Wear piece for the underside of a survey boat's starboard float, which is dragged over gravel at each landing.

Datum: centreline, midships and base line; distances run to starboard, aft and up.
- The float's lowest line runs through (139, −20, 25), (146, 60, 20), (149, 140, 20) and (150, 200, 23). Outboard, the skin rises to an edge 204 out and 82 to 92 up. The exact surface is supplied.
- The hull is 2.5 mm ASA and may not be drilled for this part.
- A metal cooling plug, 19.7 across, comes out of the hull at (150, 116). Its axis leans 6° aft going up. Its end is square to that axis and stands 2.3 mm out of the skin at the middle and about 3 mm at the after edge. It must touch the water, but not carry the boat alone.
- Load: half of a 12.9 kg boat, 63 N, while sliding.
- 60 a year, in fresh water.

The surface to be covered curves both ways, so a flat strip would rock on it. I print the piece in PA12 with its upper face following the hull, less 0.2 mm of height for adhesive; square to the skin, that leaves about 0.1 mm on the steep outboard side. Nylon wears well and can be bonded, which spares the hull any screws.

The plan is a four-sided patch with rounded corners, from about 26 to 205 mm aft, about 50 mm across at its widest, and it covers the float's lowest line from about 30 to 160 mm aft. At the front tip it stands only about 1.3 mm out of the skin, and up to about 2.6 mm where the front edge climbs outboard, so the edge offers little to catch on stones. Along the float's lowest line it starts at about 1.5 mm and grows by 1° going aft. At the plug that makes about 3.1 mm. The after edge of the plug's end is its lowest point, and sets the wedge: at 0.7° that edge would hang about 0.3 mm below the sole, and on a flat stone the plug would take the weight alone. At 1° the sole lies about 0.3 mm below the edge, and the front tip stays as low.

A 20 mm hole on the plug's own slant, which just breaks out of the inboard edge, lets it through to the water. Three 5 mm holes in a row, 25 mm apart, fill with adhesive and key the bond against sliding. Paint seals the porous surface; the bonded face stays bare.

CAD program (FreeCAD, mm):

```python
"""Starboard skid. Here x runs to port, so the piece lies at negative x; y runs aft and z up."""

import math
import FreeCAD as App
import Part
from FreeCAD import Vector

BEAM = 460
ROOT_R = 3
GLUE = 0.2
COUNTER_Z = 93  # the flat over the propellers
LINES = (  # y, height of the keel, then x and z of tunnel, sponson and chine
    (-375, 200, 26, 220, 46, 240, 70, 262),
    (-350, 141, 26, 160, 46, 180, 70, 204),
    (-325, 94, 28, 116, 46, 137, 66, 160),
    (-300, 66, 32, 96, 50, 108, 74, 137),
    (-270, 49, 38, 85, 62, 90, 100, 129),
    (-230, 37, 48, 80, 80, 74, 133, 120),
    (-170, 29, 60, 78, 106, 56, 167, 110),
    (-100, 29, 70, 74, 126, 40, 191, 101),
    (-20, 29, 74, 72, 139, 25, 204, 92),
    (60, 31, 76, 72, 146, 20, 205, 85),
    (140, 42, 78, 76, 149, 20, 204, 82),
    (200, 60, 80, 83, 150, 23, 204, 88),
    (228, 74, 80, 88, 150, 29, 204, 92),
    *((y, COUNTER_Z, 80, COUNTER_Z, 150, COUNTER_Z, 204, COUNTER_Z) for y in (292, 330, 375)),
)
SKID_PLAN = ((138, 22), (190, 74), (178, 212), (142, 150))
SKID_NOSE, SKID_WEDGE = 1.5, 1  # how far the sole is moved both down and outboard from the skin, adhesive included, and the angle by which it drops going aft, to pass below the plug
SKID_HOLE, SKID_HOLE_X, SKID_HOLE_Y, SKID_HOLE_PITCH = 5, 171, 135, 25  # three holes, in which the adhesive keys
PROP_X, PROP_Y, SHAFT_ANGLE = 150, 320, 6
GUARD_R = 42
GUARD_L = 30
MOUNT_FOOT = -21
COOLER_L = 25
COOLER_AT = -200
COOLER_HOLE = 20


def sin(a):
    return math.sin(math.radians(a))


def cos(a):
    return math.cos(math.radians(a))


PROP_Z = GUARD_R * cos(SHAFT_ANGLE) + GUARD_L / 2 * sin(SHAFT_ANGLE)
SHAFT_WAY = Vector(0, cos(SHAFT_ANGLE), -sin(SHAFT_ANGLE))
SHAFT_UP = Vector(0, sin(SHAFT_ANGLE), cos(SHAFT_ANGLE))


def faired(rows, at):
    """The row whose first size is at, on curves that pass through the given rows and never overshoot them."""
    rates = [[(v - u) / (b[0] - a[0]) for u, v in zip(a, b)] for a, b in zip(rows, rows[1:])]
    slopes = [rates[0], *([2 * p * q / (p + q) if p * q > 0 else 0 for p, q in zip(a, b)] for a, b in zip(rates, rates[1:])), rates[-1]]
    k = min(max(sum(r[0] <= at for r in rows), 1), len(rows) - 1) - 1
    h = rows[k + 1][0] - rows[k][0]
    u = (at - rows[k][0]) / h
    return [(1 + 2 * u) * (1 - u) ** 2 * a + u * (1 - u) ** 2 * h * p + u * u * (3 - 2 * u) * b + u * u * (u - 1) * h * q
            for a, b, p, q in zip(rows[k], rows[k + 1], slopes[k], slopes[k + 1])]


def section_z(x, y):
    """A section runs from the keel over the tunnel and the sponson to the chine, and levels out beyond it."""
    _, keel, tx, tz, sx, sz, cx, cz = faired(LINES, y)
    rise = (cz - sz) / (cx - sx)
    return faired(((-tx, tz), (0, keel), (tx, tz), (sx, sz), (cx, cz), (cx + 40, cz + 40 * rise), (BEAM, cz + 80 * rise)), x)[1]


def bottom_z(heights, x, y):
    """The height of the bottom, eased over a batten's width."""
    batten = (-6, -2, 2, 6)
    return sum(heights[x + i, y + j] for i in batten for j in batten) / len(batten) ** 2


def bottom():
    """The bottom as one surface."""
    heights = {(x, y): section_z(abs(x), y) for x in range(-230, 231, 4) for y in range(-374, 375, 4)}
    net = [[Vector(x, y, bottom_z(heights, x, y)) for x in range(-224, 225, 8)] for y in range(-368, 369, 8)]
    surface = Part.BSplineSurface()
    surface.approximate(Points=net, DegMin=1, DegMax=3, Continuity=2, Tolerance=0.2, ParamType="ChordLength")
    return surface.toShape()


def cooler_way(side):
    cooler = Vector(side * PROP_X, PROP_Y, PROP_Z) + SHAFT_UP * MOUNT_FOOT + SHAFT_WAY * COOLER_AT
    depth = COOLER_L + 4
    return Part.makeCylinder(COOLER_HOLE / 2, depth, cooler - SHAFT_UP * (COOLER_L + depth / 2), SHAFT_UP)


side = -1

skin = bottom()
sole = skin.rotated(Vector(0, SKID_PLAN[0][1], 0), Vector(1, 0, 0), -SKID_WEDGE)
sole = sole.translated(Vector(side * SKID_NOSE, 0, -SKID_NOSE))
up = Vector(0, 0, COUNTER_Z)

corners = [Vector(side * x, y, 0) for x, y in SKID_PLAN]
skid = Part.Face(Part.makePolygon(corners + corners[:1])).extrude(up)
skid = skid.makeFillet(ROOT_R, [e for e in skid.Edges if e.BoundBox.ZLength > COUNTER_Z / 2])

# keep what lies between the sole and the adhesive under the skin
skid = skid.common(sole.extrude(up))
skid = skid.cut(skin.translated(Vector(0, 0, -GLUE)).extrude(up))

skid = skid.cut(cooler_way(side))
for i in (-1, 0, 1):
    place = Vector(side * SKID_HOLE_X, SKID_HOLE_Y + i * SKID_HOLE_PITCH, 0)
    skid = skid.cut(Part.makeCylinder(SKID_HOLE / 2, COUNTER_Z, place))

result = skid
Part.show(result)
```
